- Top of an outer-rotor motor on a spraying drone: carries the magnet ring and propeller, and must draw cooling air up through the windings.
- Datum: rotor axis; z = 0 at the upper bearing's top face.
- Bearing inner ring: 15.8 mm outside. The stator's fixed face is also at z = 0.
- Shaft: 12.04 mm seat, under a 16 mm head that bears at z = 11.
- Magnet ring: steel, 89 mm outside, 86 mm bore, upper end at z = 5. Air can enter below it.
- Coils: radius 29.5 to 38.5 mm, up to z = 2.
- Propeller hub: on top at z = 11, four M3 screws at (±7, ±11.5).
- Load: 150 N lift, 5.5 N m, 3,900 rpm.
- Outdoors, −10 to 45 °C.
- 4,000 a year.

The magnets run close to the stator, so ring and shaft must share one centre. I turn the bell from 6061-T6 bar and cut bore and ring spigot in one chucking. The spigot is 86.06 mm, a 0.06 mm press in the ring. Aluminium shrinks more than steel in the cold, so retaining compound in the fit carries the torque.

For cooling, the bell is a radial fan. Ten pockets milled from below leave vanes 2.5 mm thick. They throw air out through a 3 mm slot round the rim, which draws more up through the windings. The vanes are cut back to z = 3, 1 mm above the coils.

The slot leaves only the vanes to carry the ring. At 37 mm radius, where they end in the slot, 5.5 N m puts 15 N on each, and 3.2 mm fillets broaden their roots.

The middle stays solid to 18 mm radius for the hub's M3 threads. A raised land, 15.4 mm across, touches only the bearing's inner ring.

The part in FreeCAD (millimetres):

```python
"""Bell. A radial fan: it draws air under the magnet ring and up through the windings.

The upper bearing's top face, z = 0 in the brief, is at z = 30 here.
"""

import math

import FreeCAD as App
import Part
from FreeCAD import Vector

STATOR_Z = 10
STATOR_H = 20
END_TURN = 2
POST_TOP = STATOR_Z + STATOR_H
SHAFT_D = 12
BELL_D = 89
BELL_SEAM = 35
BELL_TOP = 41
BELL_EDGE = 0.3
BELL_VENT, VANE_TIP = (36, 39), 37  # the slot round the rim, through which the bell's vanes throw the cooling air
YOKE_BORE, YOKE_PRESS = 86, 0.06  # the fit centres the magnet ring, and anaerobic retaining compound in it carries the torque
BELL_RECESS, VANES, VANE_T, VANE_ROUND = (18, 41), 10, 2.5, 3.2
COIL_ROOM, COIL_ROOM_H = (28.5, 39.5), END_TURN + 1  # the vanes are cut back over the coils
HUB_BOLTS = [(x, y) for x in (-7, 7) for y in (-11.5, 11.5)]


def spin_z(profile):
    """Revolves (radius, z) points about Z."""
    points = [Vector(r, 0, z) for r, z in profile]
    face = Part.Face(Part.makePolygon(points + points[:1]))
    return face.revolve(Vector(0, 0, 0), Vector(0, 0, 1), 360)


SPIGOT_R = (YOKE_BORE + YOKE_PRESS) / 2
BELL_SKIN = [(7.7, POST_TOP), (7.7, POST_TOP + 0.6), (SPIGOT_R - 0.2, POST_TOP + 0.6), (SPIGOT_R, POST_TOP + 1), (SPIGOT_R, BELL_SEAM),
             (BELL_D / 2 - BELL_EDGE, BELL_SEAM), (BELL_D / 2, BELL_SEAM + BELL_EDGE),
             (BELL_D / 2, BELL_VENT[0] - BELL_EDGE), (BELL_D / 2 - BELL_EDGE, BELL_VENT[0]), (VANE_TIP, BELL_VENT[0]),
             (VANE_TIP, BELL_VENT[1]), (BELL_D / 2 - BELL_EDGE, BELL_VENT[1]), (BELL_D / 2, BELL_VENT[1] + BELL_EDGE),
             (BELL_D / 2, BELL_TOP - 0.8), (BELL_D / 2 - 2, BELL_TOP)]


def fan_pocket():
    """The room between two of the bell's vanes."""
    arcs = []
    for r in BELL_RECESS:
        half = math.pi / VANES - math.asin(VANE_T / 2 / r)
        x, y = r * math.sin(half), r * math.cos(half)
        arcs.append((Vector(-x, y, POST_TOP), Vector(0, r, POST_TOP), Vector(x, y, POST_TOP)))
    inner, outer = arcs
    wire = Part.Wire([
        Part.Arc(*inner).toShape(),
        Part.LineSegment(inner[2], outer[2]).toShape(),
        Part.Arc(*outer[::-1]).toShape(),
        Part.LineSegment(outer[0], inner[0]).toShape(),
    ])
    pocket = Part.Face(wire).extrude(Vector(0, 0, BELL_VENT[1] - POST_TOP))
    corners = [e for e in pocket.Edges if abs(e.Vertexes[0].Z - e.Vertexes[-1].Z) > 1]
    return pocket.makeFillet(VANE_ROUND, corners)


bell = spin_z([(SHAFT_D / 2, POST_TOP), *BELL_SKIN, (SHAFT_D / 2 + 0.5, BELL_TOP), (SHAFT_D / 2, BELL_TOP - 0.5)])

pocket = fan_pocket()
for i in range(VANES):
    bell = bell.cut(pocket.rotated(Vector(0, 0, 0), Vector(0, 0, 1), i * 360 / VANES))

base = Vector(0, 0, POST_TOP)
coil_room = Part.makeCylinder(COIL_ROOM[1], COIL_ROOM_H, base).cut(Part.makeCylinder(COIL_ROOM[0], COIL_ROOM_H, base))
bell = bell.cut(coil_room)

for x, y in HUB_BOLTS:
    bell = bell.cut(Part.makeCylinder(1.5, BELL_TOP - POST_TOP + 1, Vector(x, y, POST_TOP)))  # M3

result = bell.removeSplitter()
Part.show(result)
```
